An air bottle 96 mm in diameter lies level on top of a multirotor, and two of these parts hold it, so 40 are needed a year. Around the bottle goes a rubber strip 16 mm wide and 1.5 mm thick, to be squeezed to 1.2 mm, because the bottle swells a little as it is filled to 300 bar; below, two welded 12 mm aluminium struts end on flat planes 54 mm from the bottle's axis, at 45° down on either side. The bottle with its fittings weighs about 2.2 kg, so a 2 g landing puts some 22 N on each holder, and the bottle must come out from above with hand tools. Each strut's foot is held by one M6 screw, driven from above.

The load is slight, so gripping and releasing the bottle shape this part. I cut a slit ring by laser from 16 mm 6061 plate, as wide as the rubber strip. Its bore is 98.4 mm, which squeezes the strip to 1.2 mm on a 96 mm bottle.

The ring is 4.8 mm thick radially, thin enough to flex when its 4 mm slit is drawn in. The slit faces up, where a key can reach. On each side of it stands a 9 mm lug, cross-drilled 5.5 mm for an M5 bolt, 61 mm from the axis and clear of the ring's outside.

The ring can't open far enough to lift the bottle out of it. The bottle comes up with both holders, once the four M6 screws at their feet are out. The free strip makes it 99 mm across, so the 98.4 mm bore still grips when the M5 bolt is out; a screwdriver then spreads the slit by 2 to 3 mm, and the bottle slides out endwise.

Two flats, 24 mm wide, face the struts at 54 mm from the axis. They give the 12 mm tubes a plane seat with room for the weld, which a round outside wouldn't.

The model, in CadQuery:

```python
"""Bottle ring. A slit ring with its lugs toward +y, and a flat for each strut."""

import cadquery as cq

CLEAR = {3: 3.4, 4: 4.5, 5: 5.5, 6: 6.6, 8: 9}  # ISO 273 medium
BOTTLE_D = 96
STAND_W = 16
RING_R = 54
STAND_LUG = (9, 16)
STAND_SLIT = 4
STRUT_D = 12
LINER_SQUEEZED = 1.2

STAND_BOLT_Z = RING_R + STAND_LUG[1] / 2 - 1

lugs = (
    cq.Workplane("XY")
    .center(0, STAND_BOLT_Z - 3)
    .rect(STAND_SLIT + 2 * STAND_LUG[0], STAND_LUG[1] + 6)
    .extrude(STAND_W)
    .edges("|Z")
    .fillet(2)
)
flats = (
    cq.Workplane("XY")
    .polarArray(RING_R - 2, 225, 90, 2)
    .rect(4, 2 * STRUT_D)
    .extrude(STAND_W)
)
bore = cq.Workplane("XY").circle(BOTTLE_D / 2 + LINER_SQUEEZED).extrude(STAND_W)
slit = cq.Workplane("XY").center(0, RING_R).rect(STAND_SLIT, 2 * RING_R).extrude(STAND_W)
bolt = (
    cq.Workplane("YZ")
    .center(STAND_BOLT_Z, STAND_W / 2)
    .circle(CLEAR[5] / 2)
    .extrude(STAND_W, both=True)
)

ring = (
    cq.Workplane("XY")
    .circle(RING_R)
    .extrude(STAND_W)
    .union(lugs)
    .union(flats)
    .cut(bore)
    .cut(slit)
    .cut(bolt)
)

result = ring
```
